Inside a robot's turning head, one frame holds visor, screen, projector and face sensors in place. It turns high up, so it may weigh 0.4 kg at most. Datum: head axis at the floor; x backward, y right, z up (mm).
- Below: a ribbed plate, top at z 766.6, four M4 screws on a circle of 128 at 45°. Cables rise through the middle, 70 mm free.
- Visor pivots: M5 threads on the y axis direction at x −16, z 816; outer faces at y ±142.4.
- Visor gearmotor on the left (−y) face: x 43.4, z 794.4, boss 7, two M3 screws 17 apart, square to the line to the pivot. Visor torque peaks at 3 N m, gear radius 54.
- Screen bracket: M4 threads at x −22 and −4, y ±117.
- Face sensors: face x −172, M3 at y ±26, z 786.
- Projector and cooler: face x 96, M3 at y ±20, z 796 and 824.
- 2,000 a year.

All these faces are square to each other, so one laser-cut blank with four bends can carry them, and their places depend on one part only. In 1.9 mm aluminium it weighs about 0.27 kg; the same sheet in steel would be nearly 0.8 kg.

The side cheeks matter most. Pivot and gearmotor share the left cheek, so the gears' centre distance is set by one cut and no bend comes into it. At peak torque the teeth push with 3 / 0.054 = 56 N. The cheek is 96 mm long at its foot, and falls away behind the pivot, where only the motor needs it.

Narrow tongues, 68 mm wide, run out to the front and back and turn up for sensors and projector. A 76 mm hole passes the cables.

The sheet is too thin for good M4 and M5 threads, so the pivots and the screen bracket's feet get self-clinching nuts.

The model, in FreeCAD:

```python
"""Head frame."""

import FreeCAD as App
import Part
from FreeCAD import Vector
import math

COVER = 2.5
SMALL, MEDIUM, LARGE = 2.2, 2.9, 3.5
CLEAR = {SMALL: 2.5, MEDIUM: 3.2, 3: 3.4, LARGE: 3.9, 4: 4.5, 5: 5.5}
CLINCH_HOLE = {3: 4.2, 4: 5.4, 5: 6.4}
MEDIUM_SHEET = 1.9
THICK = 2.66
PLATE = 3.42
BASE_Z = 63
FLOOR = BASE_Z + THICK
POST_LONG = 670
TOP_DECK = FLOOR + POST_LONG + PLATE
PINION_TEETH = 18
SECTOR_TEETH = 108
MESH_PLAY = 0.2  # added to each centre distance, for the scatter of sheet and mouldings
GEARMOTOR_PITCH = 17
GEARMOTOR_BOSS = 7
VISOR_X = -16
VISOR_Z = 816
VISOR_PINION_ANGLE = 200
SENSOR_Z, SENSOR_D = 788, 172
TURNTABLE_HIGH = 9.5
TURNTABLE_PCD = (102, 128)
HEAD_Z = TOP_DECK + TURNTABLE_HIGH + COVER  # underside of the head plate
HEAD_RIB = 13
HEAD_FLOOR = HEAD_Z + COVER + HEAD_RIB + MEDIUM_SHEET
HEAD_BORE = 84
CHEEK_OUT = 142.4
FOOT_SCREWS = [(x, s * 117) for x in (-22, -4) for s in (-1, 1)]
UPRIGHT_X = 96
PROJECTOR_Z, COOLER_Z, PROJECTOR_PITCH = 796, 824, 40  # the lens looks out under the open visor's rim


def polar(r, degrees):
    return r * math.cos(math.radians(degrees)), r * math.sin(math.radians(degrees))


def bore(place, way, d, length=20):
    """A through hole, to both sides of place."""
    return Part.makeCylinder(d / 2, length, place - way * (length / 2), way)


def elbow(start, end, flat, leg, t):
    """A square bend of inner radius t on the outer corner from start to end; flat and leg point along its two sheets."""
    centre = start + (flat + leg) * (2 * t)
    middle = (flat + leg).normalize()
    inner, outer = [(centre - leg * r, centre - middle * r, centre - flat * r) for r in (t, 2 * t)]
    section = Part.Wire([
        Part.Arc(*inner).toShape(),
        Part.makeLine(inner[2], outer[2]),
        Part.Arc(*outer).toShape(),
        Part.makeLine(outer[0], inner[0]),
    ])
    return Part.Face(section).extrude(end - start)


def leaf(points, r=4):
    """A flange's face: square at its first and last corner, where it leaves the bend, and rounded at the others."""
    edges = []
    pen = points[0]
    for before, point, after in zip(points, points[1:], points[2:]):
        come, go = (point - before).normalize(), (after - point).normalize()
        half = come.getAngle(go) / 2
        first = point - come * (r * math.tan(half))
        last = point + go * (r * math.tan(half))
        middle = point + (go - come).normalize() * (r / math.cos(half) - r)
        edges += [Part.makeLine(pen, first), Part.Arc(first, middle, last).toShape()]
        pen = last
    edges += [Part.makeLine(pen, points[-1]), Part.makeLine(points[-1], points[0])]
    return Part.Face(Part.Wire(edges))


def tab(start, end, flat, leg, high, t):
    """A bend with a plain flange, high from the outer corner."""
    face = leaf([start + leg * (2 * t), start + leg * high, end + leg * high, end + leg * (2 * t)], 3)
    return [elbow(start, end, flat, leg, t), face.extrude(flat * t)]


ALONG, ACROSS, UP = Vector(1, 0, 0), Vector(0, 1, 0), Vector(0, 0, 1)
TURNTABLE_SCREWS = [[polar(pcd / 2, 45 + 90 * k) for k in range(4)] for pcd in TURNTABLE_PCD]  # fixed ring, turning ring

MESH = 180 - VISOR_PINION_ANGLE  # where the pinion stands, seen from the visor's pivot
VISOR_MOTOR = polar((SECTOR_TEETH + PINION_TEETH) / 2 + MESH_PLAY, MESH)
SENSOR_SCREWS = [(y, SENSOR_Z - 2) for y in (-26, 26)]
PROJECTOR_SCREWS = [(s * PROJECTOR_PITCH / 2, z) for z in (PROJECTOR_Z, COOLER_Z) for s in (-1, 1)]

t, low = MEDIUM_SHEET, HEAD_FLOOR - MEDIUM_SHEET
start, end = VISOR_X - 18, 62
motor = Vector(VISOR_X + VISOR_MOTOR[0], -CHEEK_OUT, VISOR_Z + VISOR_MOTOR[1])
dx, dz = polar(GEARMOTOR_PITCH / 2, MESH + 90)
motor_screws = [motor + Vector(s * dx, 0, s * dz) for s in (-1, 1)]

# floor
wide = CHEEK_OUT - 2 * t
plate = leaf([Vector(x, y, low) for x, y in ((62, -129), (-58, -129), (-58, 129), (62, 129))], 6)
sheets = [
    plate.extrude(UP * t),
    Part.makeBox(end - start, 2 * wide, t, Vector(start, -wide, low)),
    Part.makeBox(SENSOR_D + UPRIGHT_X - 4 * t, 68, t, Vector(2 * t - SENSOR_D, -34, low)),
]
holes = [bore(Vector(0, 0, low), UP, HEAD_BORE - 8)]
holes += [bore(Vector(x, y, low), UP, CLEAR[4]) for x, y in TURNTABLE_SCREWS[1]]
holes += [bore(Vector(x, y, low), UP, CLINCH_HOLE[4]) for x, y in FOOT_SCREWS]

# cheeks
cheek = [(start, low + 2 * t), (start, VISOR_Z + 14), (VISOR_X + 12, VISOR_Z + 14),
         (VISOR_X + 22, VISOR_Z - 3), (end, VISOR_Z - 3), (end, low + 2 * t)]
for s in (-1, 1):
    y = s * CHEEK_OUT
    inward = Vector(0, -s, 0)
    sheets.append(elbow(Vector(start, y, low), Vector(end, y, low), inward, UP, t))
    sheets.append(leaf([Vector(x, y, z) for x, z in cheek], 6).extrude(inward * t))
    holes.append(bore(Vector(VISOR_X, y, VISOR_Z), ACROSS, CLINCH_HOLE[5]))
holes.append(bore(motor, ACROSS, GEARMOTOR_BOSS + 0.1))
holes += [bore(p, ACROSS, CLEAR[3]) for p in motor_screws]

# sensor and projector tabs
sheets += tab(Vector(-SENSOR_D, -34, low), Vector(-SENSOR_D, 34, low), ALONG, UP, SENSOR_Z + 4 - low, t)
sheets += tab(Vector(UPRIGHT_X, -34, low), Vector(UPRIGHT_X, 34, low), -ALONG, UP, COOLER_Z + 9 - low, t)
for x, screws in ((-SENSOR_D, SENSOR_SCREWS), (UPRIGHT_X, PROJECTOR_SCREWS)):
    holes += [bore(Vector(x, y, z), ALONG, CLEAR[3], 6) for y, z in screws]

frame = sheets[0].multiFuse(sheets[1:]).removeSplitter()
result = frame.cut(holes).removeSplitter()
Part.show(result)
```
